A folding quadcopter needs an arm that carries one motor. Put the datum midway between its two root screws, with x towards the motor.

The root screws have 3.0 mm shanks at (0, ±5.75). The arm turns on one of them and takes the other along. It is clamped there between a 9 mm washer above and a 6 mm spacer below. The motor, 22 mm across, stands on top at (64, 0). It may have its holes 12 and 16 mm apart across the centre, or 16 and 19, on lines at 45 degrees to x. A leg hangs from an M3 screw at (24.5, 0).

Three 1.3 mm wires leave the motor on top and must get underneath before they reach the leg. When folded, the next arm's motor axis is only 26 mm away. Thrust is 4.5 N upwards, and the tip should rise less than 0.3 mm. Yearly need: 4,000.

Stiffness decides the section. In 3 mm aluminium 7075-T6 with a mean net width of about 12.6 mm, 4.5 N lifts the tip by 4.5 x 64³ / (3 x 71,000 x 28.4) = 0.20 mm. At the root screws 11.9 mm of metal is left, which gives 16 MPa.

The outline is routed. It tapers from 18.5 to 13 mm as the bending moment falls, and ends in a 25 mm pad, which leaves 1 mm to the next arm's pad when folded. Four radial slots, 3.1 mm wide, take both motor patterns. The narrowest webs at their ends are 1.45 mm wide in 3 mm plate, which rules out stamping.

The wires go down through a 10.5 x 4.6 mm slot at x = 35, ahead of the leg. A window between root and leg saves about 0.7 g. Both root holes are reamed to 3.1 mm and chamfered on top, where the screws enter.

CAD program (OpenSCAD, mm):

```openscad
// Arm.

$fn = 96;

ARM_T = 3;
M3_CLEAR = 3.2;
PIVOT_D = 3.1;
LEAD_IN = 0.3;
ARM_L = 64;
ROOT_PITCH = 11.5;
ROOT_W = 18.5;
ROOT_BACK = 4;
NECK_W = 13;
NECK_X = 54;
PAD_D = 25;
LEG_X = 24.5;
ARM_WINDOW = [[5, -3.2], [19.5, -2.5], [19.5, 2.5], [5, 3.2]];
WIRE_SLOT_X = 35;
WIRE_SLOT = [10.5, 4.6];
PAD_HOLE_D = 6;
PAD_SLOT_W = 3.1;
MOUNT_TURN = 45;
PAD_SLOTS = [[0, 16, 19], [90, 12, 16]];  // radial slots for the 12 x 16 and 16 x 19 motor patterns

ROOT_R = 3.5;
NECK_R = 3;
WINDOW_R = 1.5;
eps = 0.01;

// Rounds the outer corners of a profile.
module rounded(r) {
    offset(r = r) offset(delta = -r) children();
}

module outline() {
    // Inner corners where the neck meets the pad
    offset(r = -NECK_R) offset(delta = NECK_R)
        rounded(ROOT_R)
            union() {
                polygon([
                    [-ROOT_BACK, -ROOT_W / 2],
                    [NECK_X, -NECK_W / 2],
                    [NECK_X, NECK_W / 2],
                    [-ROOT_BACK, ROOT_W / 2]
                ]);
                translate([ARM_L, 0]) circle(d = PAD_D);
            }
}

module pad_slots() {
    for (slot = PAD_SLOTS, half = [0, 180])
        rotate(MOUNT_TURN + slot[0] + half)
            hull()
                for (d = [slot[1], slot[2]])
                    translate([d / 2, 0]) circle(d = PAD_SLOT_W);
}

module plan() {
    difference() {
        outline();
        rounded(WINDOW_R) polygon(ARM_WINDOW);
        translate([WIRE_SLOT_X, 0])
            rounded(WINDOW_R) square(WIRE_SLOT, center = true);
        translate([LEG_X, 0]) circle(d = M3_CLEAR);
        translate([ARM_L, 0]) {
            circle(d = PAD_HOLE_D);
            pad_slots();
        }
    }
}

// A reamed hole with a lead-in at its upper mouth, where the root screw enters.
module pivot_hole() {
    r = PIVOT_D / 2;
    rotate_extrude()
        polygon([
            [0, -eps],
            [r, -eps],
            [r, ARM_T - LEAD_IN],
            [r + LEAD_IN + eps, ARM_T + eps],
            [0, ARM_T + eps]
        ]);
}

difference() {
    linear_extrude(height = ARM_T) plan();
    for (side = [-1, 1])
        translate([0, side * ROOT_PITCH / 2, 0]) pivot_hole();
}
```
